- A 3 mm hardened pin (m6) carries two gears in a servo gearbox. This part holds the pin's head in the glass-filled nylon cover.
- Side load on the head at stall: 410 N, reversing. The nylon should see no more than 25 MPa.
- Datum: the part's lower face. The pin reaches 2.7 mm above it, and a gear hub turns 0.1 mm below it.
- The cover's outer surface is 3.7 mm above the datum, and some roof must remain.
- The cover's fixed boss round the part stands inside a turning 15 mm gear recess. It needs 2 mm of its own wall and 2 mm of running room. Its mouth, 0.2 mm above the datum, is flared for the pressing, so its first 0.32 mm does not touch the part.
- The cover is lowered over the pin by hand.
- 20,000 a year.

Pressed straight into nylon, the 3 mm pin would load it with 410 / (3 x 2.7) = 51 MPa. A brass bush spreads that. Not all of its length bears: 0.2 mm stands out of the boss, the boss's flare takes 0.32 mm and the part's upper broken edge 0.15 mm. A bush 6.5 mm across and 2.9 mm long would keep 2.23 mm and load the nylon with 410 / (6.5 x 2.23) = 28 MPa, which is 3 MPa too much. At 7 mm across and 3.1 mm long, 2.43 mm bear: 410 / (7 x 2.43) = 24.1 MPa, inside the limit. The gear's recess allows no wider bush: with 2 mm of wall the boss is 11 mm across, which leaves just the 2 mm of running room. The cover's designer is asked for a boss of that size, with a seat 2.9 mm deep from its mouth.

The lower 0.2 mm of the length stands proud, so the gear's hub runs against brass and not against the cover. Above the part, 0.6 mm of roof remains.

The bore is reamed to 3.01 mm: close on an m6 pin, yet free enough to slide over it when the cover goes on. Broken edges on bore and outside guide the pin and the pressing. The part is turned from bar and knurled to grip the nylon.

The model, in build123d:

```python
"""Upper insert."""

from collections import namedtuple
from build123d import *

TOOTH_CHAMFER = 0.15
INSERT_BORE = 3.01
Insert = namedtuple("Insert", "outside length boss")  # knurled outside
UPPER_INSERT = Insert(7, 3.1, 11)  # at the centre pin's head, which takes 410 N at stall


def half_section(points):
    """The face of (radius, z) points, to be revolved about z."""
    return Face(Wire.make_polygon([(r, 0, z) for r, z in points]))


def chamfered(diameter, z0, z1, size=TOOTH_CHAMFER):
    """(radius, z) points of a diameter with both edges broken."""
    r = diameter / 2
    return [(r - size, z0), (r, z0 + size), (r, z1 - size), (r - size, z1)]


def bored(diameter, length):
    """(radius, z) points of a through bore with broken edges, from the top down."""
    r, c = diameter / 2, TOOTH_CHAMFER
    return [(r + c, length), (r, length - c), (r, c), (r + c, 0)]


bush = UPPER_INSERT

with BuildPart() as part:
    revolve(half_section(chamfered(bush.outside, 0, bush.length) + bored(INSERT_BORE, bush.length)), Axis.Z)

result = part.part
```
